Four soft pads per machine, 400 a year, end the travel of a sliding hood. Each is bonded to a steel stop that closes the end of a guide rail.

Zero is the rail's foot, at mid-height. The stop's face is 40 mm high there and runs out to 17.5 mm, level with the rail's crown. The rail is 20 mm high and ends against the pad. The carriage wraps round the rail and strikes the pad above and below it, from 4.6 mm outward. Every millimetre of thickness is lost from the hood's travel, so use no more than 12.

Dampers do the slowing, and have 1 mm of stroke left when the carriage meets a 10 mm pad. At that same place a magnetic catch between hood and cart closes on steel. The pad normally feels a hand push of about 150 N, many times a day, and about 2 kN if a damper fails, after which it may be replaced. Rail oil gets on it.

Oil picks the material: NBR stands it, where natural rubber swells. A plain block is enough, so it is cut by laser from 10 mm sheet, and at this number no mould is needed.

The outline follows the stop with a little left free all round: 38 mm high and 16.5 mm wide, with 2 mm corners. The rubber then has room to bulge and doesn't peel at the edge.

The carriage touches only beside the rail, on two strips of about 9 x 12.4 mm, or 220 mm2. A push of 150 N gives 0.7 MPa there. Medium-hard rubber would give 1 to 2 mm under it, and the dampers, with 1 mm left, would strike bottom. So the pad needs hard rubber, about 80 Shore A: with a modulus of some 9 MPa it gives 0.8 mm. The catch takes part of the push too, so the end feels firm. At 2 kN the pad doesn't stop the hood alone: squeezed by 1 mm it holds about 200 N, then the dampers strike bottom, and they and the catch take the other 1.8 kN with no rubber between. So the dampers must have a built-in end stop for that load, which their maker has still to confirm. If a damper has broken away, the pad on its side can get the whole 2 kN: the pressure is then 9 MPa, which flattens the pad and may spoil it, as the brief allows. Check the dampers and the catch when the pad is replaced. Its hardness should be settled by test, for less than 1 mm at 150 N.

The model, in FreeCAD:

```python
"""Rail buffer. x runs along its height; y runs outward from the middle of the beam that carries the rail, so the rail's foot is at y = 12.5. The carriage strikes the face z = 0."""

import FreeCAD as App
import Part
from FreeCAD import Vector

BEAM = (25, 40)
RAIL = (20, 17.5)
BUFFER_T = 10  # between each end of a rail and its stop


def about(size, middle=0.0):
    return middle - size / 2, middle + size / 2


def block(x, y, z, radius):
    """A box between the limits x, y and z, its edges along z rounded."""
    box = Part.makeBox(x[1] - x[0], y[1] - y[0], z[1] - z[0], Vector(x[0], y[0], z[0]))
    edges = [e for e in box.Edges if e.BoundBox.ZLength > (z[1] - z[0]) / 2]
    return box.makeFillet(radius, edges)


x = about(BEAM[1] - 2)
y = (BEAM[0] / 2 + 0.5, BEAM[0] / 2 + RAIL[1] - 0.5)
t = BUFFER_T
radius = 2

result = block(x, y, (0, t), radius)
Part.show(result)
```
